The tool of a welding robot turns on a hollow spindle, with a bevel wheel above and the tool flange below. Heights are from the underside of the spindle's bearing, upward.
- Crossed-roller bearing 70 x 86 x 8, from 0 to 8.
- Bevel wheel: back face at 49, with a 70 mm register that reaches down to 46. Six blind M3 threads, 7.5 deep, open downward on a 60 mm circle from 0°.
- Tool flange: cups the spindle's end with a 70 mm bore, floor at -5.2, and presses the bearing's inner ring upward. Six M4 screws on a 63 mm circle from 30°, reaching to +5; a 4 mm pin at radius 31.5, 15°.
- A fixed 48 mm tube passes through.
- Housing bore 78 mm; greased.
- 24 N m peak, 100 rpm.
- 400 a year.

Bearing and tube leave a sleeve of 70 mm outside and 50 mm bore, which clears the tube by 1 mm. It is turned from 7075 tube, since six M4 threads must hold in a 10 mm wall.

A collar, 75 mm across and 5 mm high, sits on top of the bearing. The flange pulls the inner ring up against it. The sleeve ends at -5, which is 0.2 mm short of the flange's floor, so all the clamping force passes through the ring.

The wheel's threads open downward, so its screws must come from below. Six 6.5 mm holes, 44 mm deep, take their heads and the key, and leave 10 mm of metal to clamp. The six M3 screws hold 6 × 3.1 kN × 0.15 × 30 mm = 84 N m, against a peak of 24. The M4 threads, 12 mm deep, lie midway between those holes, where the wall is whole.

The model, in CadQuery:

```python
"""J6 shaft, the hollow spindle. z points upward, and the underside of the bearing, the brief's zero, lies at z = -85."""

import math
import cadquery as cq


def ring(count, pcd, start=0, centre=(0, 0)):
    """Places on a bolt circle."""
    return [polar(pcd / 2, start + k * 360 / count, centre) for k in range(count)]


def polar(radius, angle, centre=(0, 0)):
    return (centre[0] + radius * math.cos(math.radians(angle)), centre[1] + radius * math.sin(math.radians(angle)))


EDGE = 0.5  # chamfers of turned edges
FIT = 0.04
PITCH = {3: 0.5, 4: 0.7, 5: 0.8, 6: 1, 8: 1.25, 10: 1.5, 16: 1.5}  # M16 is the fine thread of a screw plug
CLEAR = {3: 3.4, 4: 4.5, 5: 5.5, 6: 6.6, 8: 9, 10: 11}
WRIST_DOWEL = (4, 10)
J6_BEARING, J6_BEARING_AT, J6_SEAL = (70, 86, 8), -85, (75, 85, 7)  # bore, outside, width; the seal runs on the tool flange, and the collar shares its 75 mm
J6_SHAFT_TOP = -36
J6_SHAFT_END = -90
J6_SHAFT_BORE = 50
WHEEL_SCREW_SEAT = -46
J6_WHEEL_SCREWS = ring(6, 60)
FLANGE_SCREWS = ring(6, 63, 30)
FLANGE_DOWEL = polar(31.5, 15)

DRILL_TIP = math.tan(math.radians(20)) / 2  # a 140 degree point, in diameters


def finished_holes(spots, d, depth, pilot_d, pilot_depth):
    """Tapped or reamed holes from the lower end, each with its drilled pilot."""
    tool = (
        cq.Workplane("XZ", origin=(0, 0, J6_SHAFT_END))
        .polyline([
            (0, 0),
            (d / 2, 0),
            (d / 2, depth),
            (pilot_d / 2, depth),
            (pilot_d / 2, pilot_depth),
            (0, pilot_depth + pilot_d * DRILL_TIP),
        ])
        .close()
        .revolve(360, (0, 0, 0), (0, 1, 0))
        .val()
    )
    return cq.Workplane("XY").pushPoints(spots).eachpoint(lambda loc: tool.moved(loc))


J6_BEARING_TOP = J6_BEARING_AT + J6_BEARING[2]
COLLAR_TOP = J6_BEARING_TOP + 5
bearing_r = (J6_BEARING[0] - 0.01) / 2
collar_r = J6_SEAL[0] / 2
wheel_r = (J6_BEARING[0] - FIT) / 2
bore_r = J6_SHAFT_BORE / 2

# half the section, as corners (radius, height)
shaft = (
    cq.Workplane("XZ")
    .polyline([
        (bearing_r - EDGE, J6_SHAFT_END),
        (bearing_r, J6_SHAFT_END + EDGE),
        (bearing_r, J6_BEARING_TOP),
        (collar_r - EDGE, J6_BEARING_TOP),
        (collar_r, J6_BEARING_TOP + EDGE),
        (collar_r, COLLAR_TOP - EDGE),
        (collar_r - EDGE, COLLAR_TOP),
        (wheel_r, COLLAR_TOP),
        (wheel_r, J6_SHAFT_TOP - EDGE),
        (wheel_r - EDGE, J6_SHAFT_TOP),
        (bore_r + EDGE, J6_SHAFT_TOP),
        (bore_r, J6_SHAFT_TOP - EDGE),
        (bore_r, J6_SHAFT_END + EDGE),
        (bore_r + EDGE, J6_SHAFT_END),
    ])
    .close()
    .revolve(360, (0, 0, 0), (0, 1, 0))
)

# driver ways
driver_ways = (
    cq.Workplane("XY", origin=(0, 0, J6_SHAFT_END))
    .pushPoints(J6_WHEEL_SCREWS)
    .circle(6.5 / 2)
    .extrude(WHEEL_SCREW_SEAT - J6_SHAFT_END)
)

# flange screws
flange_screws = finished_holes(FLANGE_SCREWS, 4, 12, 4 - PITCH[4], 12 + 2.5 * PITCH[4])

# dowel, reamed for half its length
dowel_depth = WRIST_DOWEL[1] / 2 + 0.5
dowel = finished_holes([FLANGE_DOWEL], WRIST_DOWEL[0], dowel_depth, WRIST_DOWEL[0] - 0.2, dowel_depth + 1.5)

# wheel screws
wheel_screws = (
    cq.Workplane("XY", origin=(0, 0, J6_SHAFT_TOP))
    .pushPoints(J6_WHEEL_SCREWS)
    .circle(CLEAR[3] / 2)
    .extrude(WHEEL_SCREW_SEAT - J6_SHAFT_TOP)
)

result = shaft.cut(driver_ways).cut(flange_screws).cut(dowel).cut(wheel_screws)
```
